Needed: the rigid core of a prosthetic thumb, 200 a year. A link with a ball end opens and shuts it, and a soft pad covers its outer part.

From the pivot, thumb shut; x toward the fingertips, y away from the palm's swing axis:
- The pivot bush is 6 mm in diameter and 8.3 mm long, in a fork with a gap of 8.4 mm.
- The link's ball, 4.95 mm in diameter on a 2 mm neck, has its centre at (-4.7, -15.3). It must be held both ways without play.
- The neck leaves toward the fingertips, around a line 17° below x, and leans up to 35.4° from it in any direction.
- The link pushes with up to 330 N in closing, and 1,500 N when a hand without power is forced open by 270 N at the thumb's tip. It pulls only lightly.
- The thumb presses near (83, 24) with 60 N, and may be knocked sideways there with 63 N.
- Inside the glove the thumb is about 18 mm deep and 24 mm wide.

The ball sets the thickness. Its socket has to be bored into the plate's edge, and a 6 mm thread behind a 5 mm ball needs 8 mm of plate to keep 1 mm on each side. So the outline is laser-cut from 8 mm 7075-T6, then drilled and tapped.

The tail is a block round the ball. The ball goes in from behind and stops at a 4.5 mm mouth, which only has to bear the light pull of opening. A screwed cup behind it takes the push and sets the play. The mouth is countersunk to 5.7 mm so that the thin neck can lean far enough.

The blade is 9 mm deep. It rises from the pivot and bends forward to reach the pressing point. Forced open, it bears 270 × 82 mm = 22 N m beside the hub: 6 × 22,000 / (8 × 9²) = 204 MPa, under half of this alloy's yield. A sideways knock gives less.

The part in CadQuery (millimetres):

```python
"""Thumb frame."""

import math
import cadquery as cq

BLADE_BEND = 28
HUB_R = 6.5
TAIL = 16
TAIL_LEAN = 17
TAIL_BLOCK, THUMB_THICK = (-7, 1.8, 4.5), 8  # behind, before and below the ball
THUMB_BLADE, THUMB_BLADE_DEEP = ((33, 22), (83, 23.8)), 9  # knee and tip from the pivot
STUD_BALL_D = 5
STUD_MOUTH_D = 4.5
STUD_FLARE_D, STUD_SEAT_HIGH = 5.7, 0.15  # the countersink in which the stud leans, and the cone that keeps its ball in
CUP_THREAD = 6
THUMB_BUSH = (6, 8.3)


def polar(radius, angle, centre=(0, 0)):
    return centre[0] + radius * math.cos(math.radians(angle)), centre[1] + radius * math.sin(math.radians(angle))


STUD_SEAT = math.sqrt(STUD_BALL_D ** 2 - STUD_MOUTH_D ** 2) / 2


def blade(knee, tip, depth):
    """A digit's bent bar, from its pivot at the origin."""
    first = math.degrees(math.atan2(knee[1], knee[0]))
    last = math.degrees(math.atan2(tip[1] - knee[1], tip[0] - knee[0]))
    middle = (first + last) / 2
    bend = polar(BLADE_BEND / math.cos(math.radians((first - last) / 2)), middle - 90, knee)
    half = depth / 2
    outer, inner = BLADE_BEND + half, BLADE_BEND - half
    return (
        cq.Workplane("XY")
        .moveTo(*polar(half, first + 90))
        .lineTo(*polar(outer, first + 90, bend))
        .threePointArc(polar(outer, middle + 90, bend), polar(outer, last + 90, bend))
        .lineTo(*polar(half, last + 90, tip))
        .threePointArc(polar(half, last, tip), polar(half, last - 90, tip))
        .lineTo(*polar(inner, last + 90, bend))
        .threePointArc(polar(inner, middle + 90, bend), polar(inner, first + 90, bend))
        .lineTo(*polar(half, first - 90))
        .threePointArc(polar(half, first + 180), polar(half, first + 90))
        .close()
    )


def thumb_tail():
    """The block behind the hub, upright, with the ball's socket in it."""
    behind, before, below = TAIL_BLOCK
    ball, mouth, flare = STUD_BALL_D / 2, STUD_MOUTH_D / 2, STUD_FLARE_D / 2
    block = (
        cq.Workplane("XY")
        .polyline([(behind, -TAIL - below), (before, -TAIL - below), (before, 0), (1 - HUB_R, 0), (behind, below - TAIL)])
        .close()
        .extrude(THUMB_THICK / 2, both=True)
        .edges("|Z").edges("<Y").fillet(1)
    )
    # The ball's socket, shut from behind by a bronze cup
    socket = (
        cq.Workplane("XY", origin=(0, -TAIL, 0))
        .polyline([
            (behind - 1, 0),
            (behind - 1, CUP_THREAD / 2),
            (-1, CUP_THREAD / 2),
            (-1, ball),
            (STUD_SEAT - STUD_SEAT_HIGH, ball),
            (STUD_SEAT, mouth),
            (before - (flare - mouth), mouth),
            (before, flare),
            (before, 0),
        ])
        .close()
        .revolve(360, (0, 0, 0), (1, 0, 0))
    )
    return block.cut(socket)


frame = (
    cq.Workplane("XY")
    .circle(HUB_R)
    .extrude(THUMB_THICK / 2, both=True)
    .union(blade(*THUMB_BLADE, THUMB_BLADE_DEEP).extrude(THUMB_THICK / 2, both=True))
    .union(thumb_tail().rotate((0, 0, 0), (0, 0, 1), -TAIL_LEAN))
    .cut(cq.Workplane("XY").circle(THUMB_BUSH[0] / 2).extrude(THUMB_THICK, both=True))
)

result = frame
```
